A floor robot's power button needs a bright metallic frame that hides the joint between a glass top and the moving cap. The frame stands on a flat land 26 mm across with a 22.6 mm bore. Measured up from that land, the glass ends at 2 mm and has a hole of 27 mm; the cap, 22 mm across, also ends at 2 mm and moves down 0.25 mm. All are concentric. Fingers touch it daily and it is wiped with damp cloths indoors. We need 50,000 a year.

The frame has to look like metal but carries only a fingertip, so I mould it in ABS, which takes chrome plating well, and plate it 20 µm thick.

It is 26 mm outside, which leaves 0.5 mm to the glass, and 22.4 mm inside, which leaves 0.2 mm round the cap. Plating takes 0.02 mm of each gap, so the cap stays free if the frame is glued on less than 0.18 mm off centre. The flat land doesn't centre it, and it could slide 0.48 mm before the glass stops it. A stepped plug, pushed up through the land before the cap goes in, therefore holds the frame while the adhesive sets. The plug is 22.5 mm across in the land's bore and 22.3 mm in the plated frame's 22.36 mm, so the frame strays by 0.08 mm at most. The foot is flat and gives adhesive a seat 1.7 mm wide on the land.

The outer edge rises to 2.3 mm, 0.3 mm above the glass, so that a finger finds it. The inner half of the top slopes down to 1.7 mm and leads the finger onto the cap. The outer edge is rounded to 0.5 mm, since plating builds up on sharp corners. The gate sits in the lowest 1 mm of the outside, where the glass hides its mark.

The model, in FreeCAD:

```python
"""Power ring."""

import math

import FreeCAD as App
import Part
from FreeCAD import Vector

WALL = 2
POWER_D = 26
RING_W = 1.8

d = POWER_D
top = WALL + 0.3
r = 0.5

# Half section in the XZ plane, with the outer top corner rounded
inner_bottom = Vector(d / 2 - RING_W, 0, 0)
outer_bottom = Vector(d / 2, 0, 0)
arc_start = Vector(d / 2, 0, top - r)
arc_mid = Vector(d / 2 - r + r * math.sqrt(0.5), 0, top - r + r * math.sqrt(0.5))
arc_end = Vector(d / 2 - r, 0, top)
inner_top = Vector(d / 2 - 0.9, 0, top)
cone_bottom = Vector(d / 2 - RING_W, 0, WALL - 0.3)

profile = Part.Wire([
    Part.LineSegment(inner_bottom, outer_bottom).toShape(),
    Part.LineSegment(outer_bottom, arc_start).toShape(),
    Part.Arc(arc_start, arc_mid, arc_end).toShape(),
    Part.LineSegment(arc_end, inner_top).toShape(),
    Part.LineSegment(inner_top, cone_bottom).toShape(),
    Part.LineSegment(cone_bottom, inner_bottom).toShape(),
])

ring = Part.Face(profile).revolve(Vector(0, 0, 0), Vector(0, 0, 1), 360)

result = ring
Part.show(result)
```
